A powered door on a delivery robot must yield to a hand, although its worm gearmotor can't be turned backwards. The drive pinion is therefore clamped between friction linings and slips at 0.6 N m. This piece sits on the motor's shaft and carries the stack. Heights are from the drive's mounting plane.
- Shaft: 6 mm, with a flat 2.5 from its axis. It ends at 15 in one drive and at 12 in the other. The motor's pilot reaches up to 2.
- Pinion: bore 9 H7, from 10 to 20.
- Linings: 14 by 9.1 by 1, one on each side of the pinion.
- Pressure plate: 3 thick, hole 9.2 with flats 7.2 apart. It must turn with the shaft and follow 0.5 of wear.
- Five disc springs, bore 6.2, 3.4 high together at 210 N, then an M6 lock nut 7 high.
- A shelf lies at 41.
- Spilled drinks may reach it. 4,000 a year.

Rust under a lining would make the clutch stick, so I turn this from free-cutting stainless bar. Both linings work at a mean radius of 5.8 mm. With a friction of 0.25, 210 N gives 2 × 0.25 × 210 × 0.0058 = 0.6 N m.

From the motor outward there are three steps. A 14 mm collar, from 2.5 to 9, backs the first lining and leaves 4 mm of wall for an M3 set screw on the shaft's flat. A journal of 8.96 lets the pinion turn when it slips. An M6 thread runs to 36, just past the nut.

Two flats, 7 apart, drive the pressure plate, so both linings do their share. The journal ends 0.8 below the plate's outer face, and the springs can push the plate down by that much as the linings wear.

The bore is reamed to 15.5, enough for the longer shaft, and its drill stops short of the flats. Journal and collar face are cut in one chucking, so the linings seat square.

The part in FreeCAD (millimetres):

```python
"""Clutch hub."""

import FreeCAD as App
import Part
from FreeCAD import Vector

PINION_Z = 10
PINION_L = 10
PINION_BORE = 9
SHAFT_D = 6
SHAFT_L = 15
CLUTCH_Z = (2.5, 36)
CLUTCH_D = 14
CLUTCH_SCREW_Z = 5.8
CLUTCH_THREAD = 6
LINING_T = 1
CLUTCH_FLATS = 7
PRESSURE_T = 3
PRESSURE_Z = PINION_Z + PINION_L + LINING_T
SIDES = (1, -1)
UP = Vector(0, 0, 1)
BACK = Vector(0, 1, 0)


def turned(points):
    """Revolves a profile of (radius, z) about Z."""
    corners = [Vector(0, -r, z) for r, z in points]
    face = Part.Face(Part.makePolygon(corners + corners[:1]))
    return face.revolve(Vector(0, 0, 0), UP, 360)


def chamfered(steps, edge=0.5):
    """The profile of a shaft from (diameter, from, to) steps, with both ends chamfered."""
    points = [(d / 2, z) for d, z0, z1 in steps for z in (z0, z1)]
    (r0, z0), (r1, z1) = points[0], points[-1]
    return [(0, z0), (r0 - edge, z0), (r0, z0 + edge), *points[1:-1], (r1, z1 - edge), (r1 - edge, z1), (0, z1)]


JOURNAL_END, FLATS_Z = PRESSURE_Z + PRESSURE_T - 0.8, PINION_Z + PINION_L  # the plate follows 0.8 of wear
CLUTCH_STEPS = [(CLUTCH_D, CLUTCH_Z[0], PINION_Z - LINING_T), (PINION_BORE - 0.04, PINION_Z - LINING_T, JOURNAL_END), (CLUTCH_THREAD, JOURNAL_END, CLUTCH_Z[1])]  # collar, the pinion's journal, M6
CLUTCH_BORE = SHAFT_L + 0.5, SHAFT_D - 0.2  # how far it is reamed, and its drill

foot, r, (reamed, drill) = CLUTCH_Z[0], SHAFT_D / 2, CLUTCH_BORE
p = turned(chamfered(CLUTCH_STEPS))
p = p.cut(turned([(0, foot), (r + 0.3, foot), (r, foot + 0.3), (r, reamed), (drill / 2, reamed), (drill / 2, reamed + 0.6), (0, reamed + 0.6 + 0.3 * drill)]))  # H7
p = p.cut(Part.makeCylinder(3 / 2, CLUTCH_D, Vector(0, 0, CLUTCH_SCREW_Z), BACK))  # M3 set screw
for s in SIDES:
    corner = Vector(min(s * CLUTCH_FLATS / 2, s * CLUTCH_D), -CLUTCH_D, FLATS_Z)
    p = p.cut(Part.makeBox(CLUTCH_D - CLUTCH_FLATS / 2, 2 * CLUTCH_D, JOURNAL_END - FLATS_Z, corner))

result = p.removeSplitter()
Part.show(result)
```
